One rear motor of a camera drone sits on this arm, whose root is clamped between two flat hub plates 6 mm apart. Positions are in mm from the hub centre, x towards the tail, y to the side.

- Two M3 screws, 2.87 to 2.98 over the thread, pass 3.00 to 3.01 plate holes at (24, 13) and (29.5, 22.5).
- Motor axis: (127.1, 106.6). M3 patterns on 16 or 19 circles; a 5 shaft end stands out below.
- Between the plates are an 8 rubber mount at (15.25, 15.25) and a 5.7 screw head at (37.5, 16). The opposite arm mirrors this one across y = 0.
- 20 N of thrust may lift the motor 1.5 at most; a sideways knock may shift it 4.
- After a crash it must slide out once its screws are removed, neighbours in place.
- 1,200 a year, half for each side.

Thickness is given by the 6 mm gap, so stiffness has to come from material and width. Carbon-epoxy sheet of 55 GPa, fibres lengthwise, with a shank tapering from 14.5 to 12.5 mm, lifts about 1.1 mm at 20 N. It is routed and chamfered on both faces, so one piece turned over serves either side.

The screws act as dowels in holes reamed to 3 mm, which holds a sideways shift to 3.3 mm. The root runs on to the centre line and butts on its twin as a second stop. Its edges follow the line of the screws closely, so the arm draws out that way past the rubber mount.

A straight shank would overlap the neighbouring screw head by 1.6 mm. A hollow of 8 mm radius clears it by about 0.5 mm, and leaves 9.5 mm of net width at the outer screw, at 45 MPa.

Four slots take both motor patterns round a 6 mm shaft relief, and the tip runs 18 mm past the axis as a bumper.

The model, in CadQuery:

```python
"""Rear arm, lying on z = 0. Its origin is midway between its two screws, and x runs to the motor.

INNER_SCREW, THROAT, BUTT_FROM, BUTT_TO and RELIEF are measured from the hub centre, and on_arm brings them over.
"""

import math
import cadquery as cq

ARM_T = 6
EDGE_BREAK = 0.25  # keeps straps and wires from chafing, and leads the screws in
SCREW_HOLE = 3.2
CLAMP_HOLE = 3  # reamed H7, 0.02 to 0.14 over the crests of an M3-6g thread: the arm screws are the arms' dowels
INNER_SCREW = (24, 13)
CLAMP_PITCH, CLAMP_ANGLE = 11, 60
SWEEP = 18.5  # front arms turn outward from the line of their screws, rear arms toward the tail
REACH = 134
ROOT_W, NECK_W, PAD_W = 14.5, 12.5, 23
HEEL_X, HEEL_R = 1, 6
NECK_X, NECK_R = REACH - 20, 12
PAD_FROM, PAD_TO, PAD_R = REACH - 10.5, REACH + 9, 9
BUMPER_ANGLE, BUMPER_R = 45, 6
MOTOR_PCD = (16, 19)  # standard M3 motor patterns of 22xx to 28xx outrunners
MOTOR_CLOCK = 45
SHAFT_RELIEF = 6
BUTT_FROM, BUTT_TO, BUTT_GAP, BUTT_R = 12, 22.5, 0.1, 1
THROAT, THROAT_R = (19.7, 13.5), 5  # passes the grommet
RELIEF_X, RELIEF_BLEND = 15, 15  # along the rear arm, where its edge turns in under the tail
RELIEF, RELIEF_R = (35.4, 19), 8  # the hollow that passes a standoff screw's head


def polar(origin, length, angle):
    """The point at a length and an angle from another."""
    return (origin[0] + length * math.cos(math.radians(angle)), origin[1] + length * math.sin(math.radians(angle)))


def on_arm(point, clamp, angle):
    """A point of the body, measured along and across the arm that leaves this clamp at this angle."""
    bearing = math.degrees(math.atan2(point[1] - clamp[1], point[0] - clamp[0]))
    return polar((0, 0), math.dist(point, clamp), bearing - angle)


CLAMP = polar(INNER_SCREW, CLAMP_PITCH / 2, CLAMP_ANGLE)
ARM_HOLES = [polar((0, 0), way * CLAMP_PITCH / 2, SWEEP) for way in (-1, 1)]
REAR_ANGLE = CLAMP_ANGLE - SWEEP


def shank_edge(x, way):
    """The point at x on an arm's tapering edge; way 1 or -1 chooses the side."""
    return (x, way * (ROOT_W + (NECK_W - ROOT_W) * (x - HEEL_X) / (NECK_X - HEEL_X)) / 2)


ROOT = [(THROAT, THROAT_R), ((BUTT_FROM, BUTT_GAP / 2), BUTT_R), ((BUTT_TO, BUTT_GAP / 2), BUTT_R)]


def arm(root):
    """An arm of the +y side; turned over, it serves the other. root: its corners and their radii, from the +y edge round to the -y edge."""
    flank = [((NECK_X, NECK_W / 2), NECK_R), ((PAD_FROM, PAD_W / 2), PAD_R), ((PAD_TO, PAD_W / 2), PAD_R)]
    bumper = (PAD_TO + PAD_W / 2 / math.tan(math.radians(BUMPER_ANGLE)), 0)
    corners = [*root, *[((x, -y), radius) for (x, y), radius in flank], (bumper, BUMPER_R), *reversed(flank)]
    points = [corner for corner, _ in corners]
    outline = cq.Sketch().polygon([*points, points[0]])
    for (x, y), radius in corners:
        outline = outline.vertices(cq.selectors.NearestToPointSelector((x, y, 0))).fillet(radius).reset()
    return (
        cq.Workplane("XY")
        .placeSketch(outline)
        .extrude(ARM_T)
        .pushPoints(ARM_HOLES)
        .circle(CLAMP_HOLE / 2)
        .cutBlind(ARM_T)
        .center(REACH, 0)
        .circle(SHAFT_RELIEF / 2)
        .cutBlind(ARM_T)
        .polarArray(sum(MOTOR_PCD) / 4, MOTOR_CLOCK, 360, 4)
        .slot2D((MOTOR_PCD[1] - MOTOR_PCD[0]) / 2 + SCREW_HOLE, SCREW_HOLE)
        .cutBlind(ARM_T)
        .faces("|Z")
        .edges()
        .chamfer(EDGE_BREAK)
    )


root = [(on_arm(corner, CLAMP, REAR_ANGLE), radius) for corner, radius in [*ROOT, (RELIEF, RELIEF_R)]]

result = arm([(shank_edge(HEEL_X, 1), HEEL_R), *root, (shank_edge(RELIEF_X, -1), RELIEF_BLEND)])
```
